Four of these carry the inlet end of a small server fan, and keep its vibration out of the housing. That makes 800,000 a year.

- Fan flange: hole Ø4.5, 2.8 mm thick. The part must stay in it while the fan is handled.
- Housing: a flat wall 2.3 mm in front of the flange, with a round peg on the hole's axis, Ø2.8 at its foot, slightly tapered and 6 mm high. Round the air opening a rim stands 1.6 mm up from this wall, which leaves 0.7 mm to the fan.
- The gap must be filled under light preload, and the fan must touch nothing hard.
- Load: the fan weighs about 120 g. A 25 g knock toward the wall puts 0.12 x 245 / 4 = 7.4 N on each.
- Fitted by hand from the inlet side; air at 40 °C, for five years.

Soft support in a 2.3 mm gap calls for rubber. I choose silicone of 35 Shore A, which keeps its spring when warm, and compression mould it.

The head is 2.8 mm high, so closing the housing squeezes it by 0.5 mm. It is a cone, 7.5 mm wide at the flange and 4.4 mm at the wall, so it starts soft and stiffens as a knock flattens it. The fan may move only 0.7 mm before it meets the rim. Silicone of this hardness has a modulus of about 1.4 MPa, and the cone yields like a column of 23 mm², so the free head has 1.4 x 23 / 2.8 = 11.5 N/mm and 7.4 N would move it by 7.4 / 11.5 = 0.64 mm. Already squeezed, it is stiffer and moves less, so the fan stays clear.

A 4.6 mm neck fills the 4.5 mm hole, and its 2.8 mm length matches the flange. Behind it a 5.3 mm bead holds the part in place. The bead tapers to 4 mm, so it pushes through from the front.

The 2.4 mm bore grips the peg, which reaches into the bead and spreads it: once the fan is on its peg, the bead can't easily pull back. The undercut is only 0.35 mm a side, so the part strips from its mould.

The model, in FreeCAD:

```python
"""Grommet. Its soft conical head stands on the fan's flange, its bead behind it."""

import FreeCAD as App
import Part
from FreeCAD import Vector

EDGE = 0.5
GROMMET_D, GROMMET_TIP_D, GROMMET_T, GROMMET_BORE = 7.5, 4.4, 2.8, 2.4  # 35 Shore A
NECK_D, NECK_L = 4.6, 2.8
BEAD_D, BEAD_TIP_D, BEAD_L = 5.3, 4, 2


def turned(points):
    """A body of revolution about Z from (radius, z) points."""
    outline = Part.makePolygon([Vector(r, 0, z) for r, z in points + points[:1]])
    return Part.Face(outline).revolve(Vector(0, 0, 0), Vector(0, 0, 1), 360)


bore, end = GROMMET_BORE / 2, NECK_L + BEAD_L  # drawn free, though wall, hole and peg squeeze it

result = turned([(bore, -GROMMET_T), (GROMMET_TIP_D / 2, -GROMMET_T), (GROMMET_D / 2, -EDGE), (GROMMET_D / 2, 0), (NECK_D / 2, 0),
               (NECK_D / 2, NECK_L), (BEAD_D / 2, NECK_L), (BEAD_D / 2, NECK_L + EDGE), (BEAD_TIP_D / 2, end), (bore, end)])
Part.show(result)
```
